This is the fixed housing of a camera head's turntable, one per cart and 40 a year; it holds the outer ring of a thin bearing (177.8 × 190.5 × 6.35 mm) flush with its top face, under a retainer with six M3 screws at 101.5 mm radius, every 60 degrees from 15. Eight isolator bars bolt up from below every 45 degrees from 0, with M4 threads at radii 111.5 and 130.5 mm, a motor bracket does the same at 67.5 degrees (radius 129 mm, threads 16 mm apart), and gear teeth 202 mm across turn from 12 mm below the top face. The turntable's 4 mm finger reaches 105 mm radius at 3.5 to 7.5 mm above that face and must be stopped 95 degrees either side of the 90-degree direction; a flat rubber ring, 214 to 266 mm across, is glued on top, and a bump brings 380 N.

So thin a bearing takes the shape of its housing, so roundness decides the process. A laser-cut 6061 blank is turned on both sides and the 190.5 mm seat is bored last.

The hub round the seat is 208 mm across and 10 mm deep. That leaves an 8.75 mm wall, thicker than the bearing's own section, a lip under the outer ring, and 2 mm above the gear teeth. Outside the hub only a 5 mm flange is needed for the isolators, out to 274 mm. Thinning it saves about 0.34 kg on the sprung side.

The isolator and bracket screws are countersunk, which keeps the top flat for the rubber. Two holes at 101 mm radius take 4 mm stop pins. Pin and finger touch with their centres 4 mm apart, which is 2.3 degrees, so the holes lie at 97.3 degrees each way.

The part in FreeCAD (millimetres):

```python
"""Upper ring."""

import math
import FreeCAD as App
import Part
from FreeCAD import Vector

UPPER_RING_D = 274
UPPER_RING_T = 5
UPPER_HUB_D = 208
UPPER_HUB_H = 10
ISOLATORS = 8
ISOLATOR_HIGH_R = 121
BAR_SCREW = 9.5
PAN_RANGE = 95
PAN_STOP_R = 101
PAN_PIN = (4, 16)
PAN_BEARING = (177.8, 190.5, 6.35)
RETAINER_SCREW_R = 101.5
RING_SCREWS = 6
RING_TEETH = 200
PAN_TEETH = 20
PAN_MOTOR_R = (RING_TEETH + PAN_TEETH) / 2
PAN_MOTOR_ANGLE = 67.5
PAN_BRACKET_SCREW = (19, 8)
CLEAR = {2.5: 2.9, 3: 3.4, 4: 4.5, 5: 5.5, 6: 6.6, 8: 9, 10: 10.5}
Z = Vector(0, 0, 1)
BOTH = (-1, 1)


def turned(x, y, angle):
    """The point (x, y) turned about the ring's axis."""
    return App.Rotation(Z, angle).multVec(Vector(x, y, 0))


def around(radius, count, start=0):
    return [turned(radius, 0, start + k * 360 / count) for k in range(count)]


def hole(d, depth, *places):
    return [Part.makeCylinder(d / 2, depth, p - Z * depth) for p in places]


def countersunk(m, depth, *places):
    """A clearance hole for an ISO 10642 head."""
    heads = [Part.makeCone(m / 2, 1.12 * m, 0.62 * m, p - Z * (0.62 * m)) for p in places]
    return hole(CLEAR[m], depth, *places) + heads


def section(*corners):
    """Half the section of a turned piece, as (radius, z)."""
    points = [Vector(x, 0, z) for x, z in corners]
    return Part.Face(Part.makePolygon(points + points[:1]))


ISOLATOR_FEET = [p for s in BOTH for p in around(ISOLATOR_HIGH_R + s * BAR_SCREW, ISOLATORS)]
PAN_STOP_ANGLE = PAN_RANGE + math.degrees(math.asin(PAN_PIN[0] / PAN_STOP_R))
PAN_STOPS = [turned(0, PAN_STOP_R, s * PAN_STOP_ANGLE) for s in BOTH]
PAN_BRACKET_FEET = [turned(PAN_MOTOR_R + PAN_BRACKET_SCREW[0], s * PAN_BRACKET_SCREW[1], PAN_MOTOR_ANGLE) for s in BOTH]

r, hub, (_, seat, width) = UPPER_RING_D / 2, UPPER_HUB_D / 2, PAN_BEARING
bore = [(seat / 2 - 2, -UPPER_HUB_H), (seat / 2 - 2, -width), (seat / 2, -width), (seat / 2, -0.4), (seat / 2 + 0.4, 0)]
profile = section(*bore, (r - 1, 0), (r, -1), (r, -UPPER_RING_T), (hub, -UPPER_RING_T), (hub, -UPPER_HUB_H))
ring = profile.revolve(Vector(0, 0, 0), Z, 360)
ring = ring.cut(countersunk(4, UPPER_RING_T, *ISOLATOR_FEET, *PAN_BRACKET_FEET))
ring = ring.cut(hole(3, UPPER_HUB_H, *around(RETAINER_SCREW_R, RING_SCREWS, start=15)))  # tapped M3
ring = ring.cut(hole(PAN_PIN[0], UPPER_HUB_H, *PAN_STOPS))

result = ring.removeSplitter()
Part.show(result)
```
